Design the inner half of the casing in which a robot vacuum's left wheel gearbox swings. From the pivot, x is forward, y up and z outward. The gearbox turns on a 29 mm sleeve from z −7 to 0. Its arm, radius 15.3 about the pivot and 21.8 about the axle at (−55, 0), must stop when level and 25° lower. There a finger of 2 mm radius, on a 19 mm circle at −10° and from z 0 to 4.5, strikes upward with an estimated 190 N. A spring pulls 16 N at (−68, 29, 8) toward (0, 26, 8). A microswitch with holes 6.5 mm apart sits near (14, 23). The outer half meets it at z 20, with screws at (−81.4, 31.4), (19.5, 32.5) and (20, −16.5). A chassis boss with a 4.4 × 1.2 mm spigot stands at (−98, −14, 8). Three lid ribs at y 37.6, x −62.5, −55 and −47.5, may pass a foot's weight down. The wheel drops through the foot, which stands on the chassis floor at y −20. Hair and grit abound; 50,000 yearly.

This half is pivot, stop and spring anchor at once, so one ABS moulding carries them all. It has a 2 mm side wall, 2.2 mm edges at the seam and an open foot.

- **Pivot:** a 29.25 mm bore gives the sleeve 0.25 mm of play. A raised ring lengthens it to 3.2 mm.
- **Level stop:** three 2 mm ribs fill the space between arm and roof from the side wall to z 4, where they must end to clear the spring. A foot's weight above them goes into the arm; from z 4 to the seam the roof has no rib under it and can still bend.
- **Drop stop:** it is tied to the front wall by a web, because a lone post would take the 190 N in bending.
- **Spring peg:** 4.6 mm thick, on a gusset that ends 3.6 mm below the hook. 16 N × 3.6 mm gives roughly 8 MPa where the barb's mould window trims the peg.
- **Location:** spigots on the two front screw bosses, above and below the pivot, align the outer half.

A slide closes the foot and forms the hole in the chassis lug.

CAD program (CadQuery, mm):

```python
"""Inner cover left. Drawn as the right one with y up, then mirrored: in the result y points down."""

import math
import cadquery as cq

SIDES = (1, -1)  # left, right
DRAFT, FINE_DRAFT, SHUT_DRAFT = 1, 0.6, 3  # the last where the halves of a mould shut on each other
CORNER = 1  # inside, between walls of 2
PILOT = 2.3
CLEAR = 3.3
SPIGOT, SPIGOT_H = 4.4, 1.2  # on a boss, to locate what is screwed to it
WALL = 3
BELLY = 11
FLOOR, BOSS_TOP = BELLY + WALL, 20
SWITCH_HOLES = 6.5
SWITCH_PILOT = 1.5
WHEEL_R = 34
ARM = 55
DROP = 25
ARM_ENDS = (15.3, 21.8)
ARM_PEG, COVER_PEG, PEG_D, PEG_FOOT, SPRING_Z = (0, 26), (-68, 29), 4.6, 4.4, 8
FINGER_R = 19
STOP_FINGER = -35
DROP_SWITCH = (13.8, 23.5)
STOP_TOP = 4.5
STOP_WEB = 4
COVER_X = (-93, 24.5)
COVER_TOP = 37.5
COVER_IN = -3.5
COVER_SEAM = 20
COVER_SCREWS = [(-81.4, 31.4), (19.5, 32.5), (20, -16.5)]
COVER_SPIGOTS = COVER_SCREWS[1:]  # to both sides of the pivot; at the far screw the outer half has only a clearance hole
REAR_LUG = (-98, 8)
LUG_T = 3.5
RIDE_RIBS = (-7.5, 0, 7.5)  # x from the axle


def polar(radius, angle):
    return radius * math.cos(math.radians(angle)), radius * math.sin(math.radians(angle))


def lean(height, draft=DRAFT):
    return height * math.tan(math.radians(draft))


def rect(x0, x1, y0, y1):
    return cq.Workplane("XY").center((x0 + x1) / 2, (y0 + y1) / 2).rect(x1 - x0, y1 - y0)


def hull(a, b):
    """The taut outline round two circles (x, y, radius)."""
    away = math.degrees(math.atan2(b[1] - a[1], b[0] - a[0]))
    side = math.degrees(math.acos((a[2] - b[2]) / math.dist(a[:2], b[:2])))

    def on(circle, angle):
        u, v = polar(circle[2], angle)
        return circle[0] + u, circle[1] + v

    return (
        cq.Workplane("XY")
        .moveTo(*on(a, away + side))
        .threePointArc(on(a, away + 180), on(a, away - side))
        .lineTo(*on(b, away - side))
        .threePointArc(on(b, away), on(b, away + side))
        .close()
    )


def drawn(sketch, z0, z1, draft=FINE_DRAFT):
    """Extrudes a sketch from z0 to z1, narrowing by the mould's draft."""
    return sketch.extrude(z1 - z0, taper=draft).translate((0, 0, z0))


def posts(diameter, centres, z0, z1, draft=FINE_DRAFT):
    """Round bosses or cored holes from z0 to z1, narrowing by the mould's draft."""
    return drawn(cq.Workplane("XY").pushPoints(centres).circle(diameter / 2), z0, z1, draft)


def barb_outline(at, other, diameter, below=0):
    """The barb's outline, or that of its window so far below it."""
    away, grow = math.degrees(math.atan2(at[1] - other[1], at[0] - other[0])), lean(below, SHUT_DRAFT)
    return (
        cq.Workplane("XY", origin=(*at, 0))
        .transformed(rotate=(0, 0, away))
        .center(diameter / 2 + 0.35, 0)
        .rect(1.7 + 2 * grow, 0.8 * diameter + 2 * grow)
    )


def cover_outline(inset=0, foot=FLOOR - WHEEL_R):
    x0, x1, top = COVER_X[0] + inset, COVER_X[1] - inset, COVER_TOP - inset
    rear, front = COVER_TOP - 0.5 - inset, 5 - inset
    return (
        cq.Workplane("XY")
        .moveTo(x0, foot)
        .lineTo(x1, foot)
        .lineTo(x1, top - front)
        .tangentArcPoint((x1 - front, top), relative=False)
        .lineTo(x0 + rear, top)
        .tangentArcPoint((x0, top - rear), relative=False)
        .close()
    )


CENTRE = [(0, 0)]
DROP_SWITCH_PEG, DROP_SWITCH_SCREW = [(DROP_SWITCH[0] + s * SWITCH_HOLES / 2, DROP_SWITCH[1]) for s in (-1, 1)]
LUG_Y = BOSS_TOP - WHEEL_R
DROP_STOP = polar(FINGER_R, STOP_FINGER + DROP + 2 * math.degrees(math.asin(2 / FINGER_R)))

# the form
grow = lean(COVER_SEAM - REAR_LUG[1], FINE_DRAFT)
far_boss = hull((*COVER_SCREWS[0], 3.2), (COVER_SCREWS[0][0] + 2, COVER_SCREWS[0][1] - 2.5, 3))
rear_lug = rect(REAR_LUG[0] - 4, COVER_X[0] + 1, LUG_Y - grow, LUG_Y + LUG_T + grow)
form = (
    drawn(cover_outline(), COVER_SEAM, COVER_IN)
    .union(drawn(far_boss, COVER_SEAM, COVER_IN))
    .union(posts(4.2, [DROP_SWITCH_SCREW], COVER_IN, COVER_IN - 3.9))
    .union(drawn(rear_lug, COVER_SEAM, COVER_IN))
)

face = COVER_IN + 2

# the arm rides on these, which stand on the wall and bear against the roof
arm = hull((0, 0, ARM_ENDS[0] + 0.05), (-ARM, 0, ARM_ENDS[1] + 0.05))
arm_space = drawn(arm, 4, face)
ribs = [drawn(rect(x - ARM - 1, x - ARM + 1, 10, COVER_TOP - 1.5), face, 4).cut(arm_space) for x in RIDE_RIBS]

cavity = drawn(cover_outline(2.2, foot=-40), COVER_SEAM, face).faces("<Z").edges().fillet(CORNER)
cover = form.cut(cavity)

for (x, y), (u, v) in zip(COVER_SCREWS[1:], ((1.4, 1.4), (2, 0))):  # bosses, tied to the wall
    cover = cover.union(drawn(hull((x, y, 3), (x + u, y + v, 2.2)), face - 0.5, COVER_SEAM))
cover = cover.union(posts(32.4, CENTRE, face, -0.3, 0))

# a peg for the spring; a barb on its far side keeps the hook on
barb_z = SPRING_Z + 0.8
peg_foot = hull((*COVER_PEG, 2.5), (COVER_PEG[0] + 5, COVER_PEG[1], 1.6))
cover = (
    cover.union(drawn(peg_foot, face, PEG_FOOT, DRAFT))
    .union(posts(PEG_D, [COVER_PEG], PEG_FOOT, SPRING_Z + 2.3))
    .union(drawn(barb_outline(COVER_PEG, ARM_PEG, PEG_D), barb_z, SPRING_Z + 2.3, 0))
)
# the window through which the mould reaches up to the barb
cover = cover.cut(drawn(barb_outline(COVER_PEG, ARM_PEG, PEG_D, barb_z - COVER_IN), COVER_IN, barb_z, SHUT_DRAFT))

for rib in ribs:
    cover = cover.union(rib)
cover = cover.union(posts(SPIGOT, COVER_SPIGOTS, COVER_SEAM, COVER_SEAM + SPIGOT_H))

# the drop stop, tied to the wall
drop_stop = hull((*DROP_STOP, 2), (COVER_X[1] - 2.5, DROP_STOP[1] + STOP_WEB, 2))
cover = cover.union(drawn(drop_stop, face - 0.5, STOP_TOP))

cover = cover.union(posts(1.9, [DROP_SWITCH_PEG], face, face + 3))
cover = cover.cut(posts(SWITCH_PILOT, [DROP_SWITCH_SCREW], face, face - 4.9))
cover = cover.cut(posts(29.25, CENTRE, -0.3, COVER_IN))
cover = cover.cut(posts(30, CENTRE, -0.3, -0.8, 45))  # leads the sleeve in, and clears its root

# the switch's lead
lead = cq.Workplane("XY").box(8, 3.5, face - COVER_IN, centered=(True, True, False)).edges("|Z").fillet(1)
cover = cover.cut(lead.translate((DROP_SWITCH[0] - 2, DROP_SWITCH[1] + 7.4, COVER_IN)))

cover = cover.cut(posts(PILOT, COVER_SCREWS, COVER_SEAM + SPIGOT_H, face + 1))

# for the screw, and for the spigot on the chassis
for diameter, y in ((CLEAR, LUG_Y + LUG_T + 0.7), (SPIGOT + 0.1, LUG_Y + SPIGOT_H + 0.2)):
    cover = cover.cut(cq.Workplane("XZ", origin=(REAR_LUG[0], y, REAR_LUG[1])).circle(diameter / 2).extrude(10))

result = cover.mirror("XZ")
```
